The left side of a rover's electronics box needs a wall against dust and knocks. Positions are back from the rear face of the rocker's pivot block, and up from the middle of the 25 mm side rail that starts there. Screws of 3.9 mm enter the rail at 10, 110 and 210. The block stands ahead of 0, up to 15 high. The front sheet meets this one at -41, under an outside strap with screws at -26, heights 94 and 105. The rear wall's flange takes screws at 221, heights 53.5 and 98.5. Small outside fittings take screws at 26, height 109.5, and at 87 and 107, height 105.5. The lid lies at 120.5 and is screwed down at -20, 95 and 210, 12 mm in from the wall's outer face. One a year.

A wall that also has to hold the lid's screws wants a flange along its top. One sheet with one fold gives both. It is 2 mm aluminium 5052-H32, which folds without cracking at a 2 mm inside radius and still gives a tapping screw some thread. It is laser-cut, folded and painted.

The wall is 268.5 mm long and 136 mm high, from just below the rail to the lid. The flange turns 20 mm inward, so the lid's screws, 12 mm in, have metal on both sides.

The lower front corner is cut away, 2 mm clear of the pivot block above and behind. Holes are 4.3 mm where a screw passes through to the rail or the rear wall, and 3.1 mm where it cuts its thread in the panel itself.

CAD program (build123d, mm):

```python
"""Near panel, the rover's left one.

x counts back from 20 behind the pivot block's rear face, until the last step mirrors the panel and x runs forward.
y counts up from 311.5 below the side rail's middle, and z inward from the panel's outer face.
"""

from build123d import *

BEND_R = 2
CLEAR = {2.5: 2.9, 3: 3.4, 4: 4.5, 5: 5.5, 6: 6.6, 8: 9, 2.9: 3.2, 3.9: 4.3}  # clearance holes by screw
PILOT = {2.9: 2.3, 3.9: 3.1}  # for tapping screws
PIVOT_X = -80
PIVOT_Z = 304
FRAME_Z = 311.5
FRAME_ENDS = (-180, 205)
BLOCK_L, BLOCK_H = 120, 45
RAILS = {"front": (FRAME_ENDS[0], PIVOT_X - BLOCK_L / 2), "rear": (PIVOT_X + BLOCK_L / 2, FRAME_ENDS[1])}
BOX_LOW = 296
BOX_TOP = 432
SEAM_X = -61
PANEL_END = 208
FLANGE = 20
PANEL_T = 2
PANEL_SCREWS = (-10, 90, 190)
LID_SCREWS = (-40, 75, 190)
STRAP_PITCH = 20
STRAP_AT = (77, 417)
SEAM_PITCH = 30
SEAM_Z = 411
SCREW_PAIR = 11
LATCH = (6, 421)
WALL_SCREWS = ((201, 365), (201, 410))
CUT = Mode.SUBTRACT
X, Y, Z = Vector(1, 0, 0), Vector(0, 1, 0), Vector(0, 0, 1)


def at(origin, z=Z, x=None):
    return Location(Plane(origin, z_dir=z, x_dir=x or (Y if abs(Vector(z).X) > 0.9 else X)))


def pair(x, z):
    return [(x, z + s * SCREW_PAIR / 2) for s in (-1, 1)]


def folded(points, thickness):
    """The section of a bent sheet from the corners of its middle line."""
    with BuildSketch() as section:
        with BuildLine():
            FilletPolyline(*points, radius=BEND_R + thickness / 2)
        trace(line_width=thickness)
    return section.sketch.clean()


NOTCH_X, NOTCH_Z = RAILS["rear"][0] + 2, PIVOT_Z + BLOCK_H / 2 + 2
STRAP_SCREWS = [(STRAP_AT[0] + s * STRAP_PITCH / 2, STRAP_AT[1]) for s in (-1, 1)]
PANEL_PILOTS = [*pair(SEAM_X + SEAM_PITCH / 2, SEAM_Z), LATCH, *STRAP_SCREWS]
PANEL_HOLES = [(CLEAR[3.9], [*[(x, FRAME_Z) for x in PANEL_SCREWS], *WALL_SCREWS]), (PILOT[3.9], PANEL_PILOTS)]
LID_SCREW_IN = 12  # from the panel's outer face
side = -1

with BuildPart() as panel:
    with BuildSketch(Plane.YZ.offset(SEAM_X + 0.5)):
        add(folded([(BOX_LOW, PANEL_T / 2), (BOX_TOP - PANEL_T / 2, PANEL_T / 2), (BOX_TOP - PANEL_T / 2, FLANGE)], PANEL_T))
    extrude(amount=PANEL_END - SEAM_X - 0.5)
    with Locations((NOTCH_X, NOTCH_Z, 0)):
        Box(100, 100, 10, align=(Align.MAX, Align.MAX, Align.CENTER), mode=CUT)
    for d, centres in PANEL_HOLES:
        with Locations(*centres):
            Cylinder(d / 2, 2 * PANEL_T, mode=CUT)
    with Locations(*[at((x, BOX_TOP, LID_SCREW_IN), Y) for x in LID_SCREWS]):
        Cylinder(PILOT[3.9] / 2, 3 * PANEL_T, mode=CUT)
    if side < 0:
        mirror(about=Plane.YZ, mode=Mode.REPLACE)

result = panel.part
```
